Three lithium-ion cells of 18.4 mm diameter stand side by side at 18.6 mm pitch in a robot car's battery, and a conductor at each end of the pack must join them in parallel and pass up to 5.5 A to one soldered lead; that makes 60 a year. Measured from the middle cell's axis, the lead arrives about 30 mm along the row, where a plastic rail stands from 27.6 to 30.1 mm with its top 1.75 mm below the line of the cells' axes. The conductor is welded to the cells' ends, one of which has raised caps 8 mm across, and the case leaves about 0.5 mm beyond each end of the pack. The caps are the cells' plus and stand only 0.3 mm above the cans' rims, which are minus; self-adhesive fish paper, 0.3 mm thick with a 10 mm hole round each cap, covers the rims.

Spot welding wants a thin, fairly resistive metal, so this is nickel-plated steel strip, 0.3 mm thick, which fits the 0.5 mm space. It is laser cut and stays flat.

The body is 48 x 7 mm: it reaches 5.4 mm past the outer cells' axes and is narrower than the 8 mm caps. Along the row it still crosses the cans' rims, so at the capped end the fish paper must be in place before the strip is welded on, or the strip can short the cells. A 7 x 1 mm slot at each cell lies between the two weld points, so the welding current has to go down through the can and not straight across the strip.

At one end a 3 mm wide tab runs out to 31 mm. It clears the rail by 0.25 mm and ends 3.2 mm beyond the last cell's edge, so the lead can be soldered away from the cell. The tab is the narrowest section, at 0.9 mm²; over its 7 mm it has about 1 milliohm and loses about 6 mV at 5.5 A. One shape serves both ends, turned over.

The model, in CadQuery:

```python
"""Cell strip."""

import cadquery as cq

CELL_PITCH = 18.6
CELL_ROW = (-CELL_PITCH, 0, CELL_PITCH)
STRIP_L, STRIP_W, STRIP_T, STRIP_TAB, STRIP_TAB_W = 48, 7, 0.3, 7, 3
STRIP_SIDE = [(-STRIP_L / 2, -STRIP_W / 2), (STRIP_L / 2, -STRIP_W / 2), (STRIP_L / 2, -STRIP_TAB_W / 2), (STRIP_L / 2 + STRIP_TAB, -STRIP_TAB_W / 2)]
STRIP_OUTLINE = STRIP_SIDE + [(x, -y) for x, y in reversed(STRIP_SIDE)]
STRIP_SLOT = 7, 1  # a slot at each cell leads the welding current through the can

result = (
    cq.Workplane("XY")
    .polyline(STRIP_OUTLINE)
    .close()
    .pushPoints([(x, 0) for x in CELL_ROW])
    .slot2D(*STRIP_SLOT)
    .extrude(STRIP_T)
)
```
